Each leg plate of a walking toy hangs on three cranks, and your part is the pivot between crank and plate. Measure outward from the inner face of the crank's end.

The crank's end is soft plastic, 6 mm thick. Its bore is 2.1 mm for the first 2 mm and 1.92 mm for the rest. The leg plate is 2.5 mm of plywood with a 2.3 mm hole and runs between 6.5 and 9 mm, with 0.5 mm of play each way. A push-on plastic collar with a 1.92 mm bore then takes the space from 9.5 to 12.5 mm, and should end flush.

A child pushes the pivot in from the inner side with up to about 100 N. It mustn't be able to pull through. On the inner side there is 5 mm of free room. Landings press on it with 5.5 N at most, through the leg plate. The quantity is high for such a small thing: 120,000 a year.

At 120,000 a year, with a plain round shank and a stop at one end, this is a headed pin: one blow on 2 mm wire, in soft cold-heading steel.

The shank is 12.5 mm long, so its end comes level with the collar's outer face. That turns the pin into the gauge: a collar pushed flush leaves the leg plate its 0.5 mm of play on each side.

A diameter of 2 mm grips in both 1.92 mm bores and runs freely in the plate's 2.3 mm hole. Strength doesn't decide it. With 5.5 N acting at most 2.25 mm outside the crank, bending is only about 16 MPa.

The head is 3.7 mm in diameter and 0.7 mm high. It can't follow the shank into the 2.1 mm bore, and it gives a thumb or a tool something to press on. Its edge is rounded 0.3 mm for children's fingers. The far end has a 0.2 mm chamfer to lead into the tight bores.

CAD program (CadQuery, mm):

```python
"""Crank pin."""

import cadquery as cq

PLY = 2.5  # basswood craft sheet
SHAFT_D = 2
ARCH_PLAY = 0.5  # on each side of the leg plate, here called the arch
CRANK_Y = 19.1  # the inner end of its hub
HUB_LENGTH = 6
ARM_THICKNESS = 4
HEAD_THICKNESS = 6
PIN_HEAD_D = 3.7
PIN_HEAD_HEIGHT = 0.7
PIN_HEAD_R = 0.3
PIN_DIMPLE = (1.4, 0.15)  # diameter, depth
COLLAR_LENGTH = 3
END_CHAMFER = 0.2
ARM_MIDDLE = HUB_LENGTH + ARM_THICKNESS / 2
PIN_Y = CRANK_Y + ARM_MIDDLE - HEAD_THICKNESS / 2
ARCH_Y = PIN_Y + HEAD_THICKNESS + ARCH_PLAY
COLLAR_Y = ARCH_Y + PLY + ARCH_PLAY
PIN_LENGTH = COLLAR_Y + COLLAR_LENGTH - PIN_Y  # a collar pushed flush with the pin's end leaves the arch its play

dimple_d, dimple_depth = PIN_DIMPLE
dimple = (
    cq.Workplane("XZ", origin=(0, 0, -PIN_HEAD_HEIGHT))
    .polyline([(0, 0), (dimple_d / 2, 0), (0, dimple_depth)])
    .close()
    .revolve(360, (0, 0), (0, 1))
)
pin = (
    cq.Workplane("XY")
    .circle(SHAFT_D / 2)
    .extrude(PIN_LENGTH)
    .faces("<Z")
    .workplane()
    .circle(PIN_HEAD_D / 2)
    .extrude(PIN_HEAD_HEIGHT)
    .faces(">Z")
    .edges()
    .chamfer(END_CHAMFER)
    .faces("<Z")
    .edges()
    .fillet(PIN_HEAD_R)
    .cut(dimple)
)

result = pin
```
